The 1,600 W motor of a portable rebar bender is cooled by air drawn forward through its housing. This part moves that air, turning with the motor shaft at up to 13,000 rpm.

- It is pushed from the rear onto a knurled seat of 14.08 mm diameter, up to a 21 mm collar. The collar's rear face is the datum.
- A fixed baffle stands 10.5 mm behind the datum. Air arrives through its central eye, 42 mm in diameter, and must leave outward at the rim.
- The fixed motor plate ends 1.5 mm ahead of the datum.
- An earth terminal on that plate comes within 29.5 mm of the axis.
- The air carries cement dust.
- Make 3,000 a year.

Air comes in along the axis and has to leave at the rim, so this is a radial fan: a disc with blades on the side that faces the eye. The 58 mm disc passes the earth terminal by 0.5 mm. The blades end 9.5 mm behind the datum, which leaves 1 mm to the baffle, so little air slips back over them.

There are 13 straight blades, from 15 to 28 mm from the axis. They start inside the eye, and catch the air as it enters.

The rim runs at 39.5 m/s. The spinning stress is of the order of 1,360 x 39.5² = 2.1 MPa, low for glass-filled PA6. 

The hub has 3 mm of wall round a 14 mm bore, and the knurl bites in with 0.08 mm of interference, so no key is needed. Disc, hub and blades all taper by 1 degree toward the baffle side. The injection mould then opens straight, without slides.

CAD program (build123d, mm):

```python
"""Fan."""

import math
from build123d import *

CENTRE = [(0, 0)]
FAN_SEAT = 14
FAN_D, FAN_L, FAN_T, FAN_HUB, FAN_BLADES, BLADE_L, BLADE_T = 58, 9.5, 2, 7.5, 13, 13, 1.6
BASE = (Align.CENTER, Align.CENTER, Align.MIN)


def pins(plane, places, d, length, mode=Mode.ADD):
    with Locations(*[plane.location * Pos(u, v, length / 2) for u, v in places]):
        Cylinder(d / 2, abs(length), mode=mode)


def holes(plane, places, d, depth):
    """Holes into the plane; a negative depth goes the other way."""
    pins(plane, places, d, -depth, Mode.SUBTRACT)


def bosses(plane, places, d, length, draft, mode=Mode.ADD):
    """Round bosses, d across at the plane, which narrow along it by the draft."""
    with Locations(*[plane.location * Pos(u, v) for u, v in places]):
        Cone(d / 2, d / 2 - length * math.tan(math.radians(draft)), length, align=BASE, mode=mode)


def level(z, way=1):
    return Plane((0, 0, z), (1, 0, 0), (0, 0, way))


with BuildPart() as fan:
    bosses(level(0), CENTRE, FAN_D, FAN_T, 1)
    bosses(level(0), CENTRE, FAN_SEAT + 6, FAN_HUB, 1)
    with BuildSketch(), PolarLocations((FAN_D - BLADE_L) / 2 - 1, FAN_BLADES):
        SlotOverall(BLADE_L, BLADE_T)
    extrude(amount=FAN_L, taper=1)
    fillet([edge for root in fan.faces().filter_by(Plane.XY).sort_by(Axis.Z)[1].inner_wires() for edge in root.edges()], BLADE_T / 2)
    holes(level(FAN_L), CENTRE, FAN_SEAT, FAN_L)

result = fan.part
```
